This panel on top of a robot's forearm carries the cable conduit and the operator's fittings. Datum: elbow axis, x away from the spindle, mm.

It rests on four posts with M4 threads at (-83,±39) and (40,±23.5). The conduit's flange sits at the centre and needs a 34 passage. Its M4 screws are at (±29,±17); the pair at x=29 goes on into a cable bracket below, the other pair ends at the panel.

M12 fittings: lamp (-109,0), brake button (-38,-36), gripper socket (-52,32), air (-66,4), (-68,-20), (-54,-32).

The cover's opening round it is R53 at the back and 97 wide, narrowing to 91 at x=-92.5. From there a tongue, 37 wide narrowing to 25, runs to x=-120.5.

Loads: button presses, and about 1 kg shaken at 25 m/s². Dry halls; 1,000 a year.

All the fittings share one plane, so the panel is a flat laser-cut sheet: DC01 steel, 1.9 mm, painted. It needs no bends, and two of the four posts support it close to the conduit.

The outline follows the cover's opening with about 1 mm of gap all round. It is round at the conduit, with a tongue that carries the lamp out to x = -109, clear of the conduit's flange.

The centre hole is 36 mm, 1 mm clear of the conduit's passage all round, so its edge doesn't touch the cables. Two of the flange's screws end at the panel. 1.9 mm is too thin for a good M4 thread, so those two holes are 5.4 mm for pressed-in clinch nuts. The other two are plain 4.5 mm holes, as are those over the posts.

All six fittings share one hole size, 12.2 mm for M12. Lamp, button, socket and air unions are each held by a nut from below.

The part in build123d (millimetres):

```python
"""User panel."""

import math
from build123d import *

CLEAR = {3: 3.4, 4: 4.5, 5: 5.5, 6: 6.6, 8: 9}
SHEET = 1.9
PANEL_R = 52.5
PANEL_HALF = 48
LAMP_AT, BUTTON_AT, ARM_AIR = (-109, 0), (-38, -36), [(-66, 4), (-68, -20), (-54, -32)]
HAND_AT = (-52, 32)  # socket for the hand, behind the air fittings
SOCKET_WAY = 34
SOCKET_SCREWS = [(sx * 29, sy * 17) for sx in (-1, 1) for sy in (-1, 1)]


def both_sides(*points):
    return [(x, s * y) for x, y in points for s in (-1, 1)]


PILLARS = both_sides((-83, 39), (40, 23.5))
ADD = Mode.ADD
CUT = Mode.SUBTRACT
CENTRE = [(0, 0)]


def slab(sketch, z0, z1, mode=ADD, taper=0):
    """A plan outline, extruded from height z0 to z1."""
    for face in sketch.faces():
        face = face if face.normal_at().Z * (z1 - z0) > 0 else -face
        extrude(Pos(0, 0, z0) * face, amount=abs(z1 - z0), taper=taper, mode=mode)


def turned(profile, at=CENTRE, mode=ADD, plane=Plane.XY):
    """A profile of (radius, height), revolved about the plane's normal at each point."""
    solid = Solid.revolve(Face(Wire.make_polygon([(r, 0, z) for r, z in profile])), 360, Axis.Z)
    add([plane.location * Pos(x, y) * solid for x, y in at], mode=mode)


def rod(d, z0, z1, at=CENTRE, mode=ADD, plane=Plane.XY):
    turned([(0, z0), (d / 2, z0), (d / 2, z1), (0, z1)], at, mode, plane)


def drilled(d, z0, z1, at=CENTRE, plane=Plane.XY):
    rod(d, z0, z1, at, CUT, plane)


def panel_plan(grow=0):
    """The user panel: round about the conduit, with a tongue for the lamp."""
    r, cheek, tongue = PANEL_R + grow, 45 + grow, 15 + grow
    shoulder, tip = -92 - grow, LAMP_AT[0] - 11 - grow
    start = (math.sqrt(r ** 2 - (PANEL_HALF + grow) ** 2), PANEL_HALF + grow)
    half = [start, (shoulder, cheek), (shoulder, tongue + 3), (tip, tongue - 3)]
    with BuildSketch() as plan:
        with BuildLine():
            Polyline(*half, *[(x, -y) for x, y in half[::-1]])
            ThreePointArc((start[0], -start[1]), (r, 0), start)
        make_face()
        fillet([v for v in plan.vertices() if v.X > 0], 30 + grow)
        fillet([v for v in plan.vertices() if v.X < -50 and not (v.X > tip + 1 and abs(v.Y) < 30)], 6 + grow)
        fillet([v for v in plan.vertices() if abs(v.X - shoulder) < 0.01 and abs(v.Y) < 30], 8 - grow)
    return plan.sketch


def sheet(outline, t, *holes):
    """A flat piece; holes are (diameter, points)."""
    with BuildPart() as piece:
        slab(outline, 0, t)
        for d, points in holes:
            drilled(d, 0, t, points)
    return piece.part


CLINCH_HOLE = 5.4

result = sheet(panel_plan(-0.5), SHEET, (SOCKET_WAY + 2, CENTRE), (CLEAR[4], PILLARS + SOCKET_SCREWS[2:]), (CLINCH_HOLE, SOCKET_SCREWS[:2]), (12.2, [LAMP_AT, BUTTON_AT, HAND_AT, *ARM_AIR]))
```
